- Presses on the back of a toothed belt inside a robot arm, to tension it.
- The belt is 9 wide, pulls with up to about 150 N and bends 22 degrees round the roller.
- The roller turns on two ball bearings, 19 outside and 5 wide, stacked on an upright pin. Their inner rings measure 12.9 outside.
- Above the bearings a fixed boss, 12 across, comes down to 0.5 over the upper one. Its centre lies 2 off the roller's axis.
- The axis stands 18.4 from the arm's centre line and can be swung 2 further out. The arm's inner wall is at 32.
- The roller must not slide down off its bearings.
- About 100 rpm, back and forth, in clean room air; 1,200 a year.

Room sets the outside. Swung fully out, the axis is 20.4 from the centre line, so 11.6 is left to the wall. A diameter of 22 keeps 0.6 clear.

The load is small: 2 × 150 × sin 11° = 57 N, shared by two bearings. A rim 1.5 thick, backed by the bearings along its whole length, is enough. It is turned from 304, which needs no coating that the belt could wear off.

The bore is 18.99, a light press on the bearings, and 10 deep for both of them. A lip 0.8 thick on top rests on the upper bearing's outer ring and keeps the roller from sliding down. The lip's opening is 17: the off-centre boss reaches 8 from the axis and so clears it by 0.5, while 1 of lip still lies on the ring.

Both rims are chamfered 0.3 for the belt's sake.

CAD program (OpenSCAD, mm):

```openscad
// Idler roller. Its lip rests on the upper bearing.

$fn = 96;

RACE_GRIP = 0.01;
FINE_EDGE = 0.3;
BEARING_OUTSIDE = 19;  // 6800
PULLEY_WIDTH = 10;
IDLER_LIP = 0.8;

roller = 22;
opening = 17;

low = -PULLEY_WIDTH / 2;
high = PULLEY_WIDTH / 2;
top = high + IDLER_LIP;
seat = BEARING_OUTSIDE - RACE_GRIP;

rotate_extrude()
    polygon([
        [seat / 2 + FINE_EDGE, low],
        [roller / 2 - FINE_EDGE, low],
        [roller / 2, low + FINE_EDGE],
        [roller / 2, top - FINE_EDGE],
        [roller / 2 - FINE_EDGE, top],
        [opening / 2, top],
        [opening / 2, high],
        [seat / 2, high],
        [seat / 2, low + FINE_EDGE]
    ]);
```
